In a small electronics case a battery cell of 36 g, wrapped in squeezed foam, sits in a bay and must come out without prying. The bay's floor is the datum. The bay is 53 mm long, 13 mm wide and 26 mm deep, and the case's rim lies 51 mm above the floor. The cell measures 52 × 10 × 34 mm and its top stands 35.5 mm up. The foam grips it against both long walls, leaving no room for fingers. A rib under the lid, 4 mm thick and 40 mm long, comes down over the middle of the cell to 37 mm above the floor. The lifting aid may stay in the case for good, but must not damage the cell's pouch. It works dry and is used only when a cell is replaced. Five a year.

A lever or a screwdriver could pierce the pouch, so I lift the cell from below with a polyester ribbon. It is 15 mm wide and only 0.3 mm thick, so that it takes almost nothing from the squeezed foam.

One end is glued to a long wall of the bay, up to its top edge. From there the ribbon runs down, under the cell and up the other side. With one end fixed, the cell hangs in the loop as on a moving pulley: less friction, it rises with twice the force of the pull.

The free end stands about 48 mm above the floor. That is nearly 13 mm above the cell, enough to pinch, and 3 mm below the rim. The lid's rib reaches lower, but passes 4 mm beside the upright ribbon, so the lid doesn't catch it. The cut length is about 84 mm. A red ribbon shows where to pull.

CAD program (CadQuery, mm):

```python
"""Cell ribbon. The origin is the cell's centre, 18.5 mm above the bay's floor: x across the bay, y up, z along the bay."""

import cadquery as cq

FLOOR = 3
CELL = (52, 10, 34)
CELL_PAD_T = 2
CELL_SQUEEZE = 0.5
BAY_H = 26
RIBBON_W, RIBBON_T, RIBBON_R, RIBBON_TAB = 15, 0.3, 3, 22

BAY_W = CELL[1] + 2 * (CELL_PAD_T - CELL_SQUEEZE)
CELL_Z = FLOOR + CELL_PAD_T - CELL_SQUEEZE + CELL[2] / 2

outer = BAY_W / 2
inner = outer - RIBBON_T
outer_r = RIBBON_R + RIBBON_T / 2
inner_r = RIBBON_R - RIBBON_T / 2

bottom = FLOOR - CELL_Z
bend = bottom + outer_r
rim = bottom + BAY_H
tab = bend + BAY_H - RIBBON_R + RIBBON_TAB

result = (
    cq.Workplane("XY")
    # outside, down the left wall and up the right one
    .moveTo(-outer, rim)
    .lineTo(-outer, bend)
    .tangentArcPoint((outer_r, -outer_r))
    .lineTo(outer - outer_r, bottom)
    .tangentArcPoint((outer_r, outer_r))
    .lineTo(outer, tab)
    # back along the inside
    .lineTo(inner, tab)
    .lineTo(inner, bend)
    .tangentArcPoint((-inner_r, -inner_r))
    .lineTo(inner_r - inner, bottom + RIBBON_T)
    .tangentArcPoint((-inner_r, inner_r))
    .lineTo(-inner, rim)
    .close()
    .extrude(RIBBON_W / 2, both=True)
)
```
